Inside each belt of a tracked robot, a plastic rail presses the lower run onto the ground. This part holds the rail's front half to the hull's side plate, and on one side the front one of two battery packs also rests on it.

From the plate's outer face, its lower edge and the part's middle:
- the plate has M4 threads 8.5 mm up, at −60, −20, 20 and 60 mm along;
- the rail lies below the plate's edge, from 34 to 46 mm out, with M3 threads 40 mm out at every 22.5 mm from −67.5 to 67.5;
- the packs' undersides are 3 mm up, and need a flat seat;
- the packs' carrier leaves a recess against the plate, 3 mm deep and up to 25.5 mm high;
- neighbours leave 77 mm ahead and 76 mm behind.

A stone under the belt may push the rail up with 300 N. Mud and water get everywhere. Make 40 a year.

A flat seat, an upright against the plate and 3 mm for each: that is an angle section. I saw it from 6063-T6 and drill it, so there is no bending and no tool to pay for.

The flat leg is 46 mm wide and ends flush with the rail. The upright is 25 mm high, just under the recess's 25.5. Length is 150 mm, which covers all seven rail screws and stays clear at both ends.

The stone's 300 N acts 37 mm from the upright: 11.1 N·m. If only 70 mm of the length works, the section modulus is 70 × 3² / 6 = 105 mm³ and the stress 106 MPa, which 6063-T6 stands.

All screws are countersunk. The M3 heads would otherwise lift the packs, and the M4 heads would foul their carrier. An M4 countersink is 2.2 mm deep, so it fits in 3 mm.

The model, in CadQuery:

```python
"""Short shelf."""

import cadquery as cq

HULL_X, PLATE_T = 123, 5
PLATE_X = HULL_X + PLATE_T
PLATE_BOTTOM_Z = 32
SHELF_W, SHELF_H, SHELF_T, SHELF_SCREW_Z = 46, 25, 3, 40.5
SHORT_SHELF_L = 150
RAIL_PITCH = 22.5
SHORT_RAIL_HOLES = [k * RAIL_PITCH for k in range(-3, 4)]
SHORT_SHELF_HOLES = (-60, -20, 20, 60)
RAIL_T = 12
RAIL_X = PLATE_X + SHELF_W - RAIL_T / 2
CLEARANCE = {3: 3.4, 4: 4.5, 5: 5.5}
SUNK_HEAD = {3: 6.72, 4: 8.96, 5: 11.2}

length = SHORT_SHELF_L
rail_holes = SHORT_RAIL_HOLES
plate_holes = SHORT_SHELF_HOLES

angle = (
    cq.Workplane("XZ")
    .polyline([
        (0, 0),
        (SHELF_W, 0),
        (SHELF_W, SHELF_T),
        (SHELF_T, SHELF_T),
        (SHELF_T, SHELF_H),
        (0, SHELF_H),
    ])
    .close()
    .extrude(length / 2, both=True)
)

angle = (
    angle.copyWorkplane(cq.Workplane("XY", origin=(0, 0, SHELF_T)))
    .pushPoints([(RAIL_X - PLATE_X, y) for y in rail_holes])
    .cskHole(CLEARANCE[3], SUNK_HEAD[3], 90)
)

angle = (
    angle.copyWorkplane(cq.Workplane("YZ", origin=(SHELF_T, 0, 0)))
    .pushPoints([(y, SHELF_SCREW_Z - PLATE_BOTTOM_Z) for y in plate_holes])
    .cskHole(CLEARANCE[4], SUNK_HEAD[4], 90)
)

result = angle
```
